In this servo's gear train the second wheel has to be driven low down and carry its pinion high up, because a fixed post stands in between. Heights are in mm from the underside of its teeth.

- Post: 6 across, on the wheel's axis, top at 3.3.
- Driving pinion: 11 teeth, module 0.3, 20°, shifted +0.4, thinned 0.01, 8.4 away, at −0.3 to 1.4. Ratio 45:11, backlash 0.03.
- Pinion to carry: 10 teeth, module 0.4, 20°, shifted +0.4, thinned 0.01, turned down to 4.4 across from 3.3 to 5.3, with a shoulder above. It is pressed in from above, and its lower end alone must rest on the post.
- Room: radius 5.2 above 1.6; another wheel passes at 5.6.

Torque is 0.17 N·m at stall, speed 1,460 rpm, in grease. Quantity: 5,000 a year.

The wheel becomes a hat. Its brim is the toothed rim, 45 teeth and 1.3 mm thick, level with the driving pinion. Its crown covers the post and holds the upper pinion.

The crown is 8.4 mm across and bored to 6.6 mm. That leaves a 0.9 mm wall, 0.3 mm of air round the post and 1.0 mm to the neighbour outside. The roof is 1.8 mm thick and ends at 5.3 mm. The pinion's 2.0 mm seat so stands 0.2 mm out below and takes the thrust on the post.

The roof is broached to the pinion's tooth outline, 0.01 mm tight, with a lead-in on top. Torque passes through ten flanks, not by friction.

0.17 N·m at 6.75 mm is 25 N, which puts nearly 1,300 MPa on the flanks. Hence 16MnCr5, turned from bar, broached, hobbed on the broached hole and case-hardened.

CAD program (build123d, mm):

```python
"""Wheel 2."""

from math import acos, cos, pi, radians, sin, tan
from typing import NamedTuple
from build123d import *

class Teeth(NamedTuple):
    module: float
    count: int
    shift: float
    backlash: float
    angle: float = 20

    @property
    def pitch_d(self):
        return self.module * self.count

    @property
    def tip_d(self):
        return self.module * (self.count + 2 + 2 * self.shift)

    @property
    def root_d(self):
        return self.module * (self.count - 2.5 + 2 * self.shift)


def stage(module, pinion, wheel, backlash, shift=0.4, pinion_share=0.01):
    """The wheel, whose tips are the wider, takes most of a loose mesh's backlash."""
    return Teeth(module, pinion, shift, pinion_share), Teeth(module, wheel, -shift, round(backlash - pinion_share, 3))


PINION_1, WHEEL_2 = stage(0.3, 11, 45, 0.03)
PINION_2, WHEEL_3 = stage(0.4, 10, 32, 0.02)
WHEEL_2_Z, WHEEL_2_W = 16.1, 1.3
WHEEL_3_Z = 21.7
PINION_2_W = 2.4
PINION_2_STUB, PINION_3_STUB = 2.0, 2.1  # both stand 0.2 out of their wheels and take the thrust
GEAR_TOP_Z = WHEEL_3_Z + PINION_3_STUB
HAT_D, HAT_BORE, HAT_ROOF = 8.4, 6.6, 1.8  # gear 2 covers the far post
LIGHT_PRESS = 0.01
LEAD_IN = 0.3
FAR_POST_Z = GEAR_TOP_Z - PINION_2_W - PINION_2_STUB
HAT_H = FAR_POST_Z + PINION_2_STUB - WHEEL_2_Z
UP = (Align.CENTER, Align.CENTER, Align.MIN)


def polar(r, angle):
    return r * cos(angle), r * sin(angle)


def flank(teeth, tip_d, thinner=0):
    """One flank from root to tip, as (radius, angle from the tooth's middle)."""
    angle = radians(teeth.angle)
    base = teeth.pitch_d / 2 * cos(angle)
    thick = teeth.module * (pi / 2 + 2 * teeth.shift * tan(angle)) - teeth.backlash - thinner
    start = max(base, teeth.root_d / 2)
    radii = [start + (tip_d / 2 - start) * (k / 4) ** 1.5 for k in range(5)]
    roll = lambda a: tan(a) - a
    return [(r, thick / teeth.pitch_d + roll(angle) - roll(acos(base / r))) for r in radii]


def toothed(teeth, tip_d=None, root_d=None, thinner=0):
    """The outline of a spur gear, with a tooth on +x; a spline of the same teeth has a tip and root of its own."""
    side, root, pitch = flank(teeth, tip_d or teeth.tip_d, thinner), (root_d or teeth.root_d) / 2, 2 * pi / teeth.count
    (foot, wide), (tip, narrow) = side[0], side[-1]
    if foot - root < 0.03:
        side[0], foot = (root, wide), root
    with BuildSketch() as sketch:
        with BuildLine():
            for middle in (k * pitch for k in range(teeth.count)):
                for way in (-1, 1):
                    Spline(*[polar(r, middle + way * a) for r, a in side])
                    if foot > root:
                        Line(polar(root, middle + way * wide), polar(foot, middle + way * wide))
                ThreePointArc(polar(tip, middle - narrow), polar(tip, middle), polar(tip, middle + narrow))
                ThreePointArc(polar(root, middle + wide), polar(root, middle + pitch / 2), polar(root, middle + pitch - wide))
        make_face()
    return sketch.sketch


def stub_d(pinion):
    """Where a pinion enters its wheel, its teeth are turned down to this size and serve as a spline."""
    return round(pinion.pitch_d + pinion.module, 1)


def star_d(pinion):
    """The wheel's inner teeth end on the pinion's base circle, clear of the fillets that the hob leaves at its roots."""
    return round(pinion.pitch_d * cos(radians(pinion.angle)), 1)


def star(pinion):
    """The broached hole that grips a pinion's stub teeth. It follows the curves of their flanks and tips."""
    return toothed(pinion, stub_d(pinion) - LIGHT_PRESS, star_d(pinion), LIGHT_PRESS)


def turned(*points):
    """A half section (radius, z) to revolve about z."""
    with BuildSketch(Plane.XZ) as sketch:
        Polygon(*points, align=None)
    return sketch.sketch


def mouth_d(bore, angle=90):
    """How wide the lead-in of a bore is at its mouth."""
    return bore + 2 * LEAD_IN * tan(radians(angle / 2))


def spotted(bore, angle=90):
    """The half section of that lead-in, from z = 0 up."""
    r = mouth_d(bore, angle) / 2
    return turned((0, 0), (r, 0), (0, r / tan(radians(angle / 2))))


def entry(on, z):
    """The lead-in of a star hole whose pinion comes down onto the face at z."""
    return Pos(0, 0, z) * Rot(180, 0, 0) * spotted(star_d(on))


with BuildPart() as gear:
    with BuildSketch():
        add(toothed(WHEEL_2))
    extrude(amount=WHEEL_2_W)
    Cylinder(HAT_D / 2, HAT_H, align=UP)
    Cylinder(HAT_BORE / 2, HAT_H - HAT_ROOF, align=UP, mode=Mode.SUBTRACT)
    with BuildSketch():
        add(star(PINION_2))
    extrude(amount=HAT_H, mode=Mode.SUBTRACT)
    revolve(entry(PINION_2, HAT_H), Axis.Z, mode=Mode.SUBTRACT)

result = gear.part
```
